- Needed: 6,000 a year, three in each bathroom vanity.
- Job: the visible crosspiece between one drawer front and the next. It holds two frame uprights at their distance.
- Datum: middle of the rail's front face.
- The uprights' facing sides are at x = ±132. They are 18 mm wide and 45 mm deep.
- Drawer fronts above and below are 153 mm high at 175 mm pitch, with gaps of 1 to 4 mm.
- At the highest of the three positions, another rail meets the far side of each upright at the same height.
- The drawers hang on runners fixed elsewhere, so the rail carries none of their load. It must resist knocks and twisting.
- Painted, in bathroom air.

The pitch leaves 22 mm between drawer fronts. An 18 mm rail gives each of them a 2 mm gap. It is 264 mm long to fill the space between uprights, and 45 mm deep to finish flush with them.

Planed maple with its grain lengthwise keeps that 264 mm steady in damp air. Two 8 mm dowels in each end, 21 mm apart from front to back, stop the rail from turning when it is knocked.

The end holes are 19 mm deep. They take 18 mm of an ordinary 30 mm dowel. At the highest position a 50 mm dowel runs through the 18 mm upright and leaves 16 mm for the rail on each side, which fits the same hole. One part therefore serves all three positions: cut to length and bored in a jig.

CAD program (CadQuery, mm):

```python
"""Drawer rail."""

import cadquery as cq

T = 18
BAY = 264
FRAME_D = 45
DOWEL = 8
IN_END = 18
RAIL_DOWELS = (12, FRAME_D - 12)
SIDES = (-1, 1)


def frame_rail(length):
    """A rail with two dowel holes in each end."""
    rail = cq.Workplane("XY").box(length, FRAME_D, T, centered=(True, False, True))
    for s in SIDES:
        dowel_holes = (
            cq.Workplane("YZ", origin=(s * length / 2, 0, 0))
            .pushPoints([(y, 0) for y in RAIL_DOWELS])
            .circle(DOWEL / 2)
            .extrude(-s * (IN_END + 1))
        )
        rail = rail.cut(dowel_holes)
    return rail


result = frame_rail(BAY)
```
